One hand of our picking robot carries shoe boxes of up to 1 kg on a shallow tray of 1 mm perforated aluminium. Please design the plate under that tray.

Directions: y across the hand from its middle, z forward from the wrist's pitch axis. The tray is 282 mm wide. Its two bent-down legs stand on the plate along z = 34 and z = 144 mm and will be welded there. Below, two ribs 8 mm thick at y = ±20 carry the plate, with M3 threads at z = 92 and 142 mm.

A box may rest its whole weight on one end of the tray. The wrist is nearly at its limit, so every gram counts. The underside should stay free of anything that catches. Twelve a year.

The plate only has to join two weld lines to two ribs, so the material between them can go. It is 3 mm 5052-H32, which welds to the tray; the laser cuts outline and windows in one go.

The outline is 300 × 128 mm. Two windows of 104 × 90 mm leave a 60 mm bar over the ribs, and rails of 16 and 22 mm under the tray's legs. That takes the plate from about 310 g to 160 g.

The weakest place is where the 16 mm rail leaves the middle bar. With 1 kg on the end of that leg alone, 9.8 N × 111 mm bends 16 mm of width by 3 mm thick: 1,090 N mm/24 mm³ = 45 MPa. Softened by welding, the metal still bears at least 65 MPa.

Four countersunk M3 screws hold it to the ribs from above. Their heads lie flush, because the tray's front leg stands over two of them. The ribs therefore have to be screwed on before the tray is welded, and they stay on.

The model, in build123d:

```python
"""Tray plate. -x is up: the tray stands on the face at x = -63, and the ribs lie under the one at x = -60."""

import math
from collections import namedtuple
from build123d import *

Bolts = namedtuple("Bolts", "kind d length way level points grip")
PAN = "ISO7045"
SUNK = "ISO10642"
CLEARANCE = {2.5: 2.9, 3: 3.4, 4: 4.5, 5: 5.5, 6: 6.6, 8: 9}
CAP_HEAD = {2.5: 4.5, 3: 5.5, 4: 7, 5: 8.5, 6: 10, 8: 13}
PAN_HEAD = {3: (5.6, 2.4), 4: (8, 3.1)}


def polar(radius, angle, centre=(0, 0)):
    return centre[0] + radius * math.cos(math.radians(angle)), centre[1] + radius * math.sin(math.radians(angle))


def grid(us, vs):
    return [(u, v) for u in us for v in vs]


TRAY_LEVEL = -60
TRAY_START = 28
TRAY_END = 156
TRAY_HALF = 150
RIB_Y = 20
TRAY_SCREWS = Bolts(SUNK, 3, 8, "-x", TRAY_LEVEL - 3, grid((-RIB_Y, RIB_Y), (92, 142)), 3)
PLANES = {"x": Plane.YZ, "y": Plane.XZ, "z": Plane.XY}


def spot(axis, level, point=(0, 0)):
    u, v = point
    return Vector({"x": (level, u, v), "y": (u, level, v), "z": (u, v, level)}[axis])


def toward(way):
    return spot(way[1], 1 if way[0] == "+" else -1)


def seat_at(way, level, point=(0, 0), turn=0):
    """A frame whose z looks along way, and whose x lies at the angle turn in the sketch."""
    return Location(Plane(spot(way[1], level, point), spot(way[1], 0, polar(1, turn)), toward(way)))


def poly(corners):
    """A polygon; a third number rounds that corner."""
    face = Face(Wire.make_polygon([c[:2] for c in corners]))
    for x, y, radius in (c for c in corners if len(c) > 2 and c[2]):
        face = face.fillet_2d(radius, [min(face.vertices(), key=lambda v: math.hypot(v.X - x, v.Y - y))])
    return face


def rect(u0, u1, v0, v1, radius=0):
    return poly([(u0, v0, radius), (u1, v0, radius), (u1, v1, radius), (u0, v1, radius)])


def square(wide, high, radius=0, centre=(0, 0)):
    return rect(centre[0] - wide / 2, centre[0] + wide / 2, centre[1] - high / 2, centre[1] + high / 2, radius)


def laid(faces, axis, level, frame=Location()):
    return [frame * Pos(spot(axis, level)) * PLANES[axis].location * face for face in (faces if isinstance(faces, list) else [faces])]


def pad(faces, axis, start, end, mode=Mode.ADD, frame=Location()):
    """Extrudes sketches that are drawn across an axis from one level to another."""
    return extrude(laid(faces, axis, start, frame), end - start, dir=direction(frame, spot(axis, 1)), mode=mode)


def cut(faces, axis, start, end, frame=Location()):
    pad(faces, axis, start, end, Mode.SUBTRACT, frame)


def direction(frame, vector):
    return (frame * Pos(vector)).position - frame.position


def holes(profile, way, level, points, frame=Location()):
    tool = Solid.revolve(laid(poly(profile), "y", 0)[0], 360, Axis.Z)
    add([frame * seat_at(way, level, point) * tool for point in points], mode=Mode.SUBTRACT)


def counterbore(b):
    """The diameter of the plain bore that takes the heads of a set of screws."""
    return (PAN_HEAD[b.d][0] if b.kind == PAN else CAP_HEAD[b.d]) // 0.5 * 0.5 + 1


def clear(b, sink=0, frame=Location()):
    """The holes that a set of screws passes, countersunk or counterbored as its heads need."""
    r, head = CLEARANCE[b.d] / 2, counterbore(b)
    if b.kind == SUNK:
        top = [(0, 0), (1.12 * b.d, 0), (r, r - 1.12 * b.d)]
    else:
        top = [(0, sink), (head / 2, sink), (head / 2, 0), (r, 0)] if sink else [(0, 0), (r, 0)]
    holes([*top, (r, -b.grip), (0, -b.grip)], b.way, b.level, b.points, frame)


with BuildPart() as part:
    pad(rect(-TRAY_HALF, TRAY_HALF, TRAY_START, TRAY_END, 5), "x", TRAY_SCREWS.level, TRAY_LEVEL)
    cut([square(104, 90, 10, (82 * s, 89)) for s in (-1, 1)], "x", TRAY_SCREWS.level, TRAY_LEVEL)  # to spare the wrist
    clear(TRAY_SCREWS)

result = part.part
```
